- Last pinion in a servo's gear train. It turns the output wheel and is itself turned by a larger wheel fixed to it.
- It runs on a fixed, hardened pin of 1.5 mm diameter.
- Heights from the end face of the gear below, which shares the pin:
  - output wheel 0.05 to 2.95 mm: 42 teeth, module 0.4, 20°, shift −0.5, axis 11 mm away
  - driving wheel 3.25 to 4.75 mm: steel, 14.8 mm across, its bore still to be agreed
  - fixed thrust face above, at 4.85 mm
- Stall load: 0.31 N m, with 120 N at the output teeth and 43 N at the driving wheel, both pushing the same way on the pin.
- Greased for life, about 240 rpm, 200,000 a year.

An 11 mm centre distance at module 0.4 leaves 13 teeth for the pinion. A shift of +0.5 matches the wheel's −0.5 and thickens the roots. The tips measure 6.4 mm and the roots 4.6 mm.

The 120 N makes about 1,550 MPa of contact pressure, so the part is 16MnCr5, hobbed, case-hardened and ground.

The teeth run the full 4.75 mm, which allows one hobbing pass. Over the upper 1.55 mm they are turned down to stubs 5.02 mm across, which press into a 5.00 mm bore in the driving wheel. The step at 3.25 mm sets that wheel's height.

The 1.53 mm bore runs directly on the pin. The two loads add to 163 N, about 23 MPa over the bore's length, so no separate bearing is needed. At each end 0.05 mm is left for free turning.

The model, in CadQuery:

```python
"""Third pinion. z = 0 is its lower end, 0.05 above the end face of the gear below; WHEEL_3_Z and PINION_3_Z count from 16.1 below that face."""

import math
import cadquery as cq

PINION_3 = (0.4, 13, 0.5, 0)
PRESSURE_ANGLE, TOOTH_LEAD_IN = 20, 0.2


def tip_d(gear):
    module, teeth, shift, _ = gear
    return module * (teeth + 2 + 2 * shift)


def root_d(gear):
    return tip_d(gear) - 4.5 * gear[0]


WHEEL_3_Z, PINION_3_Z = (19.35, 20.85), (16.15, 20.9)
PIN_D = 1.5
GEAR_BORE = PIN_D + 0.03
LARGE_SEAT_D = 5
GROUND_PRESS = 0.02
LEAD_IN = 0.15
BORE_LEAD_IN = 0.1


def teeth_outline(gear):
    """Involute teeth, the first tooth on +x."""
    module, teeth, shift, backlash = gear
    pressure = math.radians(PRESSURE_ANGLE)
    base, root, tip = module * teeth / 2 * math.cos(pressure), root_d(gear) / 2, tip_d(gear) / 2
    at_pitch = (math.pi / 2 + 2 * shift * math.tan(pressure) - backlash / module) / teeth

    def half_tooth(r):
        roll = math.acos(min(base / r, 1))
        return at_pitch + (math.tan(pressure) - pressure) - (math.tan(roll) - roll)

    def point(tooth, r, angle):
        turn = angle + 2 * math.pi * tooth / teeth
        return r * math.cos(turn), r * math.sin(turn)

    flank = [(r, half_tooth(r)) for r in (base, 0.6 * base + 0.4 * tip, tip)]
    half_foot = half_tooth(base)
    outline = cq.Workplane("XY").moveTo(*point(0, root, -half_foot))
    for k in range(teeth):
        rising, falling = ([point(k, r, side * a) for r, a in flank] for side in (-1, 1))
        outline = (
            outline.lineTo(*rising[0])
            .threePointArc(rising[1], rising[2])
            .threePointArc(point(k, tip, 0), falling[2])
            .threePointArc(falling[1], falling[0])
            .lineTo(*point(k, root, half_foot))
            .lineTo(*point(k + 1, root, -half_foot))
        )
    return outline.close()


def pinion(gear, teeth_l, seat_d, seat_l):
    """From z = 0 up: the teeth, and the seat, where they are turned down to stubs that grip the wheel as a straight knurl."""
    length = teeth_l + seat_l
    bore_r, seat_r, tip_r, blank_r = GEAR_BORE / 2, seat_d / 2, tip_d(gear) / 2, tip_d(gear) / 2 + TOOTH_LEAD_IN
    blank = (
        cq.Workplane("XZ")
        .polyline([
            (bore_r, BORE_LEAD_IN), (bore_r + BORE_LEAD_IN, 0), (tip_r - TOOTH_LEAD_IN, 0), (blank_r, 2 * TOOTH_LEAD_IN),
            (blank_r, teeth_l), (seat_r, teeth_l), (seat_r, length - LEAD_IN), (seat_r - LEAD_IN, length),
            (bore_r + BORE_LEAD_IN, length), (bore_r, length - BORE_LEAD_IN),
        ])
        .close()
        .revolve(360, (0, 0, 0), (0, 1, 0))
    )
    return teeth_outline(gear).extrude(length).intersect(blank)


THIRD_PINION = (PINION_3, WHEEL_3_Z[0] - PINION_3_Z[0], LARGE_SEAT_D + GROUND_PRESS, PINION_3_Z[1] - WHEEL_3_Z[0])

result = pinion(*THIRD_PINION)
```
